Lower cover of a garden robot: it keeps splashes off the chassis. Origin on the floor under the mast, nose −y.

- Upper cover's rim: z 203, reaching 243 to the sides, 337 nose, 221 tail, 267 at facets 34.5° from the sides.
- Base plate's underside: z 47, M4 threads at (±66,−281), (±162,−128), (±125,172).
- Drives hang to z 34, x ±150, y −16 to 70. Tyres 150 x 32: x ±200, y 27, z 75.
- Castor sweeps 68 round (0,−223).
- Sensors, 12 across, look down at (±46,−296), (±192,−86), (±192,165). Skids, 24 across: (±160,150), (±120,−172).
- A scanner looks forward and sideways at z 185.
- Nose grille: 120 wide, z 110 to 167. Tail panel: 128 wide, from z 46 up.
- Three front bumpers on ten 6.6 mm studs push with 150 N.
- Behind each bumper two switch strips are stuck to this cover, 210 long at the facets and 120 at the nose. Each strip's lead passes inside 5 mm from its end.

Ramps need 25 mm under the drives. Sun, rain. 30 yearly.

One thermoformed tray covers sides and floor without a seam where water lies. It is 3 mm ASA, which stands sun unpainted, and its openings are routed or drilled. Forming stretches the sheet from the mouth's 0.24 m² to about 0.48 m², so it starts 6 mm thick for walls that average 3 mm.

The walls open upward by 3° above z 160 and by 10° to 15° below, so the tray leaves its tool. The lower slope also tucks the foot in behind the bumpers.

The floor is at z 40. Only under the drives does it dip, to z 29, which leaves 2 mm inside and keeps the ramp clearance. Four 5 mm holes drain that sump. Six seats rise to z 47 to meet the base plate, so the screws don't pull the floor up.

Wheel arches have a radius of 84 mm, 9 more than the tyre. The castor's opening has 73. Across the front the wall stops at z 168, which opens a 35 mm slot for the scanner. Bumper studs slide in 7.2 mm holes.

The model, in CadQuery:

```python
"""Skirt."""

import math
import cadquery as cq

WALL = 3  # formed covers
HALF_WIDTH = 243
FACET_ANGLE = 34.5
CORNER_R = 24
TAIL_REACH = 221
RIM_Z = 203
EDGE_R = 7
SKIRT_CUTTER_R = 32
ARCH_CUTTER_R = 10
FLOOR_Z, KNEE_Z, SLOT_Z, SKIRT_DRAFT, SEAM = 40, 160, 168, 3, 1.5
SKIRT_REACH, SKIRT_LEANS = (HALF_WIDTH, 269, 341, TAIL_REACH), (15, 13.5, 12, 10)  # side, facet, nose, tail
SLOT_END, NOTCH, NOTCH_Z, ARCH_R, ARCH_X = (234, -153.5), (124, 338), 100, 84, 178
SUMP_Z, SUMP, SUMP_FOOT, SUMP_DRAINS = 29, (332, 114), (316, 98), [(x, y) for x in (135, -135) for y in (-8, 62)]
SKIRT_SCREWS = [(s * x, y) for x, y in ((66, -281), (162, -128), (125, 172)) for s in (1, -1)]
BUMPER_SCREWS = [(-19, -28), (-176, -28), (-176, -76), (-92, -76)]
NOSE_SCREWS = [(-56, -84), (56, -84)]
STUD_HOLE = 7.2
RIBBON_WAY = 6
CHEEK_STRIPS, NOSE_STRIPS = (210, [(-99, -40), (-99, -88)]), (120, [(0, -70), (0, -98)])  # length and middles
TAIL_WINDOW = 110
TAIL_CUTS = [(215, (52, 152)), (234, (152, RIM_Z))]
BASE_Z = 47
REAR_POSTS = [(160, 150), (-160, 150)]
CASTOR_Y, CASTOR_WELL_R = -223, 73
DROPS, DROP_HOLE = {"nose": (46, -296), "front": (192, -86), "rear": (192, 165)}, 16
DROP_SENSORS = [(s * x, y) for x, y in DROPS.values() for s in (1, -1)]
SKID_D = 24
FRONT_SKIDS = [(120, -172), (-120, -172)]
AXLE_Y = 27
WHEEL_D = 150
TRACK = 400
AXLE_Z = WHEEL_D / 2


def sin(a):
    return math.sin(math.radians(a))


def cos(a):
    return math.cos(math.radians(a))


def tan(a):
    return math.tan(math.radians(a))


def wall(heading, reach, z, lean=0):
    """A wall that faces the heading, stands at reach from the mast's axis at height z, and leans in; x runs along it, y up it."""
    x, y = cos(heading), sin(heading)
    return cq.Plane(origin=(x * reach, y * reach, z), xDir=(-y, x, 0), normal=(x * cos(lean), y * cos(lean), sin(lean)))


def both_sides(half):
    return half + [(-x, y) for x, y in half[::-1] if x]


def block(x, y, z):
    """A box between pairs of limits."""
    return (
        cq.Workplane("XY")
        .box(x[1] - x[0], y[1] - y[0], z[1] - z[0], centered=False)
        .translate((x[0], y[0], z[0]))
    )


def rods(points, d, low, high, plane="XY"):
    """Round bars square to a plane, for bosses and holes."""
    return cq.Workplane(plane).workplane(offset=low).pushPoints(points).circle(d / 2).extrude(high - low)


def plan(side, facet, nose, tail):
    """The body's six corners, from the reach of its walls."""
    return both_sides([((facet - nose * sin(FACET_ANGLE)) / cos(FACET_ANGLE), -nose), (side, (side * cos(FACET_ANGLE) - facet) / sin(FACET_ANGLE)), (side, tail)])


def window(heading, along, reach, width, heights, radius):
    """What a disc cutter takes out of a wall when its centre runs along it at reach."""
    return (
        cq.Workplane("XY")
        .box(radius + 40, width, heights[1] - heights[0], centered=(False, True, False))
        .edges("|Z and <X")
        .fillet(radius)
        .translate((reach - radius, along, heights[0]))
        .rotate((0, 0, 0), (0, 0, 1), heading)
    )


KNEE_IN = (RIM_Z - KNEE_Z) * tan(SKIRT_DRAFT)
CHEEKS = [wall(heading, SKIRT_REACH[1] - KNEE_IN, KNEE_Z, -SKIRT_LEANS[1]) for heading in (-FACET_ANGLE, 180 + FACET_ANGLE)]
CHIN = wall(-90, SKIRT_REACH[2] - KNEE_IN, KNEE_Z, -SKIRT_LEANS[2])
BUMPERS = {  # wall, screws, and the length and middles of the strips
    "left": (CHEEKS[0], BUMPER_SCREWS, *CHEEK_STRIPS),
    "right": (CHEEKS[1], [(-x, y) for x, y in BUMPER_SCREWS], CHEEK_STRIPS[0], [(-x, y) for x, y in CHEEK_STRIPS[1]]),
    "nose": (CHIN, NOSE_SCREWS, *NOSE_STRIPS),
}


def skirt_body(depth=0, top=RIM_Z - SEAM):
    """The lower body with the sump under its motors, or what lies a depth under its skin."""
    floor = FLOOR_Z + depth
    rows = [(floor, [KNEE_IN + (KNEE_Z - floor) * tan(a) + depth / cos(a) for a in SKIRT_LEANS]), (KNEE_Z, [KNEE_IN + depth] * 4), (top, [(RIM_Z - top) * tan(SKIRT_DRAFT) + depth] * 4)]
    sections = []
    for z, ins in rows:
        corners = plan(*(r - i for r, i in zip(SKIRT_REACH, ins)))
        section = cq.Sketch().polygon(corners + corners[:1]).vertices().fillet(CORNER_R - depth)
        sections.append(section.moved(cq.Location((0, 0, z))))
    body = cq.Workplane("XY").placeSketch(*sections).loft(ruled=True).edges("<Z").fillet(EDGE_R - depth)

    foot, mouth = [
        cq.Sketch().rect(width - depth, length - depth).vertices().fillet(14 - depth / 2)
        for width, length in (SUMP_FOOT, SUMP)
    ]
    sump = (
        cq.Workplane("XY", origin=(0, AXLE_Y, SUMP_Z + depth))
        .placeSketch(foot, mouth.moved(cq.Location((0, 0, FLOOR_Z - SUMP_Z))))
        .loft()
        .edges("<Z")
        .fillet(EDGE_R - depth)
    )

    # raised seats for the base plate
    seat = cq.Solid.makeCone(12 + depth / 3, 6 + depth / 3, BASE_Z - FLOOR_Z - WALL)
    seats = cq.Workplane("XY", origin=(0, 0, floor)).pushPoints(SKIRT_SCREWS).eachpoint(seat, True)
    return body.union(sump).cut(seats)


def chin_notch():
    return window(-90, 0, NOTCH[1], NOTCH[0], (NOTCH_Z, RIM_Z), SKIRT_CUTTER_R)


well = window(0, AXLE_Y, ARCH_X + ARCH_CUTTER_R, 2 * ARCH_R, (SUMP_Z, AXLE_Z), ARCH_CUTTER_R)
arch = rods([(AXLE_Y, AXLE_Z)], 2 * ARCH_R, TRACK / 2, HALF_WIDTH + 5, "YZ")
slot_end = rods([SLOT_END], 2 * SKIRT_CUTTER_R, SLOT_Z, RIM_Z + 1)

skirt = skirt_body().cut(skirt_body(WALL))
for cut in (well, arch, slot_end):
    skirt = skirt.cut(cut).cut(cut.mirror("YZ"))
skirt = skirt.cut(block((-HALF_WIDTH, HALF_WIDTH), (-400, SLOT_END[1]), (SLOT_Z, RIM_Z + 1)))  # the scanner's slot
for cut in (chin_notch(), *[window(90, 0, reach, TAIL_WINDOW, heights, SKIRT_CUTTER_R) for reach, heights in TAIL_CUTS]):
    skirt = skirt.cut(cut)
for points, d in (([(0, CASTOR_Y)], 2 * CASTOR_WELL_R), (REAR_POSTS + FRONT_SKIDS, SKID_D + 3), (DROP_SENSORS, DROP_HOLE), (SKIRT_SCREWS, 5)):
    skirt = skirt.cut(rods(points, d, FLOOR_Z - 1, BASE_Z + 1))
skirt = skirt.cut(rods(SUMP_DRAINS, 5, SUMP_Z, SUMP_Z + WALL))
for name, (plane, screws, length, strips) in BUMPERS.items():
    # where each strip's lead passes the skirt
    ways = [(x + (length / 2 - 5) * (-1 if name == "right" else 1), y) for x, y in strips]
    for points, d in ((screws, STUD_HOLE), (ways, RIBBON_WAY)):
        skirt = skirt.cut(rods(points, d, -2 * WALL, 1, plane))

result = skirt
```
